Behind each bank of louvres in a cabinet's side panel stands a felt filter mat. This piece holds it there, and 240 are needed a year.

Measured from the bank's middle, on the panel's inner face:
- The mat is 107 wide and 10 thick and reaches from 32.5 below to 44 above. It is changed by hand, upward, with the panel off.
- A foam frame of the same width, 7 thick when free, lies between panel and mat. It must be squeezed to 5 to seal.
- The louvres stand 4.4 mm inward, within 88 x 57 mm.
- A frame rail's upper edge runs 34 mm below the middle.
- About 10 m³/h of air passes through the mat.
- The holder stays on the panel for good and must not show outside.

Foam at 5 mm and mat at 10 set an inside depth of 15. A hat section gives that: a back, two sides 108 mm apart, and a 15 mm flange each side for spot welds, which leave the panel's outer face free of screws.

The top is open, and the mat stands 10 mm proud of it for the fingers. At the bottom an 86 mm wide lip folds toward the panel and carries the mat. Its underside is 33.5 mm below the middle, which clears the rail by 0.5 mm.

Two windows of 42 x 50 in the back let the air through, at about 0.7 m/s. The bar between them stops the felt from bulging.

DC01 of 1 mm folds to a 1 mm radius and spot-welds to steel sheet. It is laser-cut flat, folded, and coated together with the panel.

CAD program (FreeCAD, mm):

```python
"""Filter pocket."""

import math

import FreeCAD as App
import Part
from FreeCAD import Vector

MAT_W = 107
MAT_BELOW = 32.5
POCKET_T, POCKET_R, POCKET_FLANGE, POCKET_PLAY, POCKET_DEPTH, POCKET_TOP = 1, 1, 15, 0.5, 15, 34
POCKET_LIP_W, POCKET_WINDOW = 86, (42, 50, 48)  # window: width, height, pitch

inside, t, bend = MAT_W / 2 + POCKET_PLAY, POCKET_T, POCKET_R + POCKET_T
out, deep, back, low = inside + POCKET_FLANGE, POCKET_DEPTH, POCKET_DEPTH + POCKET_T, -MAT_BELOW


def profile(corners):
    """Face through square corners, each given as (point, radius)."""
    arcs = []
    for i, (p, r) in enumerate(corners):
        u = (corners[i - 1][0] - p).normalize()
        v = (corners[(i + 1) % len(corners)][0] - p).normalize()
        arcs.append((p + u * r, p + (u + v) * (r * (1 - math.sqrt(0.5))), p + v * r))
    edges = []
    for i, (start, middle, end) in enumerate(arcs):
        edges.append(Part.LineSegment(arcs[i - 1][2], start).toShape())
        if corners[i][1] > 0:
            edges.append(Part.Arc(start, middle, end).toShape())
    return Part.Face(Part.Wire(edges))


y0 = low + POCKET_R + 2
half = [
    (inside, deep, POCKET_R),
    (inside, 0, bend),
    (out, 0, 0),
    (out, t, 0),
    (inside + t, t, POCKET_R),
    (inside + t, back, bend),
]
hat = half + [(-x, z, r) for x, z, r in reversed(half)]
pocket = profile([(Vector(x, y0, z), r) for x, z, r in hat]).extrude(Vector(0, POCKET_TOP - y0, 0))

# the mat stands on it
lip = [
    (low - t, t, 0),
    (low, t, 0),
    (low, deep, POCKET_R),
    (low + 4, deep, 0),
    (low + 4, back, 0),
    (low - t, back, bend),
]
lip = profile([(Vector(-POCKET_LIP_W / 2, y, z), r) for y, z, r in lip]).extrude(Vector(POCKET_LIP_W, 0, 0))
pocket = pocket.fuse(lip).removeSplitter()

w, h, pitch = POCKET_WINDOW
window = profile([
    (Vector(x, y, deep), 3)
    for x, y in ((-w / 2, -h / 2), (w / 2, -h / 2), (w / 2, h / 2), (-w / 2, h / 2))
]).extrude(Vector(0, 0, t))
pocket = pocket.cut([window.translated(Vector(x, 0, 0)) for x in (-pitch / 2, pitch / 2)])

result = pocket
Part.show(result)
```
